A car's window switch plugs into the door harness through round pins. Each pin passes through the plastic floor of the switch and joins a flat conductor inside. Take the floor's outer face as the datum.

- Outside: the harness socket needs 3.2 mm diameter, 10.8 mm long, with an end that leads in.
- Floor: glass-filled PBT, 2.0 mm thick, with a 2.58 mm hole.
- Inside: a 0.6 mm brass or copper conductor lies on the floor, with a 1.9 mm hole over the pin. The joint must last without solder.
- Push or pull: 60 N.
- Current: 10 A on most pins, 30 A on one, 40 A for 10 s on the supply and ground pins.
- Surroundings: damp air, -40 to +85 °C.
- Quantity: 11 a switch, 1.1 million a year.

At 1.1 million a year the pin is cold headed from brass wire, which wastes no metal and allows steps but no undercut. Brass is soft enough to rivet over; nickel plating protects it in damp air.

The 3.2 mm shank ends in a 1.4 mm radius, to find the socket. Its shoulder bears on the floor outside the hole: 60 N on 2.8 mm² is 21 MPa. The neck is 2.6 mm as headed; the crests of its knurl rise from there and bite as it is pressed into the 2.58 hole. The neck is 2.1 mm long, 0.1 more than the floor is thick, so that the conductor seats metal on metal. A neck of 2.0 mm would come flush with the floor only at the nominal sizes: a floor moulded 0.05 mm too thick, or a neck headed as much too short, would leave plastic in the joint, which creeps and loosens it. With 0.05 mm either way on neck and floor, the end of the 2.1 mm neck stands 0 to 0.2 mm above the floor, never below it. Should the knurl slip under a pull, the pin moves no further than that before the conductor lands on the floor.

A 1.8 mm tail passes through the conductor and is staked to a head 3 mm across and 0.6 high. Under a 60 N pull the tail carries 60 / 2.54 = 24 MPa. At 40 A it runs at 16 A/mm² over a very short length; that has to be tested.

The part in OpenSCAD (millimetres):

```openscad
// Pin. The knurled neck is pressed into the base, and the strip is staked down on its shoulder, metal against metal.
//
// z = 0 is the floor's outer face; FACE_Z and FLOOR_Z serve only to give the floor's thickness.
// The neck is drawn plain, without its knurl, and the tail as staked.

$fn = 96;

FACE_Z = 0.3;
FLOOR_Z = 2.3;
PIN_D = 3.2;
PIN_L = 10.8;
PIN_TIP_R = 1.4;
NECK_D = 2.6;
NECK_PROUD = 0.1;  // the neck outreaches the floor, so that no tolerance leaves plastic in the joint
TAIL_D = 1.8;
STAKE_D = 3;
STAKE_H = 0.6;
T = 0.6;

eps = 0.01;

// Shanks through a strip that lies at z, with their heads or as long as they are before staking.
module stakes(places, z, shank_d, head_d, head_h, staked) {
    shank_h = staked ? T + eps : T + head_h * pow(head_d / shank_d, 2);
    for (p = places)
        translate([p[0], p[1], z]) {
            translate([0, 0, -eps])
                cylinder(d = shank_d, h = shank_h + eps);
            if (staked)
                translate([0, 0, T])
                    cylinder(d = head_d, h = head_h);
        }
}

// Round shank below z = 0, with its lower edge rounded.
module shank() {
    rotate_extrude()
        polygon([
            [0, 0],
            [0, -PIN_L],
            for (a = [-90 : 360 / $fn : 0])
                [PIN_D / 2 - PIN_TIP_R + PIN_TIP_R * cos(a),
                 -PIN_L + PIN_TIP_R + PIN_TIP_R * sin(a)],
            [PIN_D / 2, 0]
        ]);
}

staked = true;

neck = FLOOR_Z - FACE_Z + NECK_PROUD;

module pin() {
    union() {
        shank();
        translate([0, 0, -eps])
            cylinder(d = NECK_D, h = neck + eps);
        stakes([[0, 0]], neck, TAIL_D, STAKE_D, STAKE_H, staked);
    }
}

pin();
```
